So that a fork truck can move a robot arm, four of these sit on its cast base, two in line for each fork.

- Each stands on a flat post, 104 mm along the fork and 116 across it.
- The post has two M12 threads, 50 apart along the fork and 18 from its outer edge.
- The fork's centre line runs 15 mm outboard of the threads.
- Forks measure up to 160 by 60 mm and are pushed in by eye.
- The arm weighs about 1,150 kg and is lifted level: 3 kN upward on each pocket.
- The screws must go in from above with a straight key.
- It stays on the arm in a dusty hall, where people brush past it.
- 1,200 a year.

A closed section guides the fork and carries the lift, and rectangular tube already has that shape. I saw 120 mm lengths from S235 tube of 220 by 110 with 8 mm walls. The opening of 204 by 94 leaves 22 mm on either side of the widest fork, and 22 in height above the screw heads.

The lift pulls the lower wall up against its two screws. Taken as a simple beam between the side walls, it sees 3,000 × 212 / 4 = 159,000 N mm. The section left between the 13.5 mm holes is 93 × 8² / 6 = 992 mm³, so the stress is 160 MPa against a yield of 235.

Two 22 mm holes in the upper wall stand over the screw holes. An 18 mm screw head and its key pass through them. The sawn edges are deburred, since people brush past them.

CAD program (build123d, mm):

```python
"""Fork pocket."""

from typing import NamedTuple
from build123d import *

X, Y, Z = Vector(1, 0, 0), Vector(0, 1, 0), Vector(0, 0, 1)
ON_PLANE = (Align.CENTER, Align.CENTER, Align.MIN)


def facing(way, x=0, y=0, z=0):
    """The plane through a point that looks along way."""
    return Plane((x, y, z), x_dir=Y if abs(way.X) > 0.5 else X, z_dir=way)


class Holes(NamedTuple):
    """Holes that enter a plane against its normal: drill, depth, and the thread if they are tapped; a slot is longer by its stretch, along the plane's x."""
    plane: Plane
    points: list
    drill: float
    depth: float
    thread: float = 0
    pitch: float = 0
    thread_depth: float = 0
    reamed: bool = False
    stretch: float = 0


CLEARANCE = {3: 3.4, 4: 4.5, 5: 5.5, 6: 6.6, 8: 9, 10: 11, 12: 13.5, 16: 17.5, 20: 22, 24: 26}


def plain(plane, points, thread, depth):
    return Holes(plane, points, CLEARANCE[thread], depth)


POCKET = (220, 110, 8, 120)  # forklift tube: width, height, wall, length
POCKET_SCREWS = [(-25, -15), (25, -15)]


def drill(*groups):
    for holes in groups:
        if holes.stretch:
            with BuildSketch(holes.plane) as slots, Locations(*holes.points):
                SlotCenterToCenter(holes.stretch, holes.drill)
            extrude(slots.sketch, amount=-holes.depth, mode=Mode.SUBTRACT)
            continue
        with Locations(holes.plane), Locations(*holes.points):
            for diameter, depth in ((holes.drill, holes.depth), (holes.thread, holes.thread_depth)):
                if diameter:
                    with Locations((0, 0, -depth)):
                        Cylinder(diameter / 2, depth + 4, align=ON_PLANE, mode=Mode.SUBTRACT)


POCKET_HOLES = [plain(facing(Z, z=POCKET[2]), POCKET_SCREWS, 12, POCKET[2]), Holes(facing(Z, z=POCKET[1]), POCKET_SCREWS, 22, POCKET[2])]

width, height, wall, length = POCKET
with BuildPart() as pocket:
    with BuildSketch(facing(X, z=height / 2)):
        RectangleRounded(width, height, 2 * wall)
        RectangleRounded(width - 2 * wall, height - 2 * wall, wall, mode=Mode.SUBTRACT)
    extrude(amount=length / 2, both=True)
    drill(*POCKET_HOLES)

result = pocket.part
```
